The operator of our heated rubber extruder must see a warning about the hot barrel and the turning screw, right where he looks when he feeds rubber. Please design the plate that carries it.

It goes on the drive housing, an aluminium cylinder of 62 diameter. Angles count from the horizontal on the left side, seen from behind, up to 90° at the top. Between a grease nipple and the control box the surface is free from 0° to 110°, over a length of 70 mm. The housing's wall is 6 mm or more, except along its front 3.5 mm, where it is 2.3. Nothing may break through to the inside.

The surface reaches about 64 °C and gets oil, rubber dust and solvent wipes. The warning has to stay put and readable for the gun's life. Quantity is 1,200 a year.

Oil and solvent at 64 °C would lift a sticker, so this is a painted aluminium plate held by pins. 5052-H32, 0.46 thick, is laser cut flat with its four holes, then rolled to the housing's 31 mm radius so that no edge stands up to catch a sleeve.

The plate is 47 long and covers 30° to 82°, about 28 mm round the curve. That faces up and to the left, towards someone looking down at the gun, and stays clear of nipple and control box.

Four 2 mm grooved pins, 4 long, go into blind holes, which suits the 6 mm wall. The plate's holes are 2.3, to allow for the spread after rolling, and their centres lie about 3 mm from each edge so the corners stay down.

The part in build123d (millimetres):

```python
"""Warning plate."""

from build123d import *

PLATE_T = 0.46
BODY_D = 62
WARNING_L = 47
WARNING_ANGLES = (30, 82)
PIN_SPAN = 41
PIN_ANGLES = (36, 76)
PIN_HOLE_D = 2.3


def radial(x, radius, angle):
    """A place on a cylinder about the x axis, with its z pointing outward."""
    return Rot(angle - 90, 0, 0) * Pos(x, 0, radius)


with BuildPart() as plate:
    with BuildSketch(Plane.XY.rotated((WARNING_ANGLES[0], 0, 0))):
        with Locations((0, BODY_D / 2)):
            Rectangle(WARNING_L, PLATE_T, align=(Align.CENTER, Align.MIN))
    revolve(axis=Axis.X, revolution_arc=WARNING_ANGLES[1] - WARNING_ANGLES[0])
    with Locations(*[radial(side * PIN_SPAN / 2, BODY_D / 2, a) for side in (-1, 1) for a in PIN_ANGLES]):
        Cylinder(PIN_HOLE_D / 2, 2, mode=Mode.SUBTRACT)

result = plate.part
```
